Three small gears in a toy each need a pin that joins them to a rotating arm and lets them spin. A child presses it in from below with a thumb, and it must not work loose. That makes 300,000 pins a year.

Datum: the end face of the arm's boss. Distances run down from it, except for the hole.
- Hole in the boss: 2.5 mm diameter, going up 2.5 mm before it opens into a recess that should stay clear.
- Gear: 3.2 mm bore through a 1.4 mm web. Below the web is a recess, 6.2 mm across and 1.2 mm deep.
- A fixed floor lies 3.1 mm down.

The gear needs some end play. The side load is 0.5 N at about 60 rpm, dry.

The pin has three steps. A 3.0 mm journal, 1.8 mm long, carries the gear with 0.2 mm of play in the bore and 0.4 mm along it. Its upper shoulder stops on the boss, so thumb force cannot clamp the gear.

Above the shoulder is a six-sided press end, 2.5 mm long, which finishes level with the recess. Its corners measure 2.59 mm in the 2.5 mm hole. They crush locally like a knurl, which takes less force than a tight round pin and is less likely to split the boss. The end is tapered so that it starts easily.

The head is 4.9 mm across and 1 mm thick. It hides in the gear's recess, with 0.3 mm of room above the floor, and can slide on the floor if the arm sinks. The load is tiny: 0.5 N about 1 mm out gives well under 1 MPa. So moulded ABS will do.

CAD program (FreeCAD, mm):

```python
"""Planet pin. It stands on its head: z = 0 is the head's underside, z points up, and the boss's end face is at z = 2.8."""

import math
import FreeCAD as App
import Part
from FreeCAD import Vector

PLAY = 0.2  # running fits and end play
CRUSH = 0.09
LEAD = 0.3  # lead-in chamfers
PLANET_Z = 20.9
PLANET_W = 2.6
PLANET_PIN_D = 3
PLANET_PIN_SEAT = 2.5
PLANET_HUB_D = 5.2
CARRIER_Z = 24
CARRIER_W = 3


def stud(d, z0, z1, lead):
    """A round pin from z0 to z1 that narrows toward z1."""
    r, way = d / 2, math.copysign(1, z1 - z0)
    axis = Vector(0, 0, way)
    body = Part.makeCylinder(r, abs(z1 - z0) - lead, Vector(0, 0, z0), axis)
    tip = Part.makeCone(r, r - lead, lead, Vector(0, 0, z1 - way * lead), axis)
    return body.fuse(tip).removeSplitter()


def grip_pin(d, z0, z1, edges=6):
    # A pin from its root at z0, whose edges crush in a round hole of the diameter d like a knurl
    r = (d + CRUSH) / 2
    angles = [2 * math.pi * i / edges for i in range(edges)]
    corners = [Vector(r * math.cos(a), r * math.sin(a), z0) for a in angles]
    profile = Part.Face(Part.makePolygon(corners + corners[:1]))
    return profile.extrude(Vector(0, 0, z1 - z0)).common(stud(d + LEAD, z0, z1, lead=0.45))


head = stud(PLANET_HUB_D - 0.3, 1, 0, lead=0.2)
boss = stud(PLANET_PIN_D, 1, PLANET_W + PLAY, lead=0.1)
grip = grip_pin(PLANET_PIN_SEAT, PLANET_W + PLAY, CARRIER_Z + CARRIER_W - PLANET_Z - 0.8)

result = head.fuse(boss).fuse(grip).removeSplitter()
Part.show(result)
```
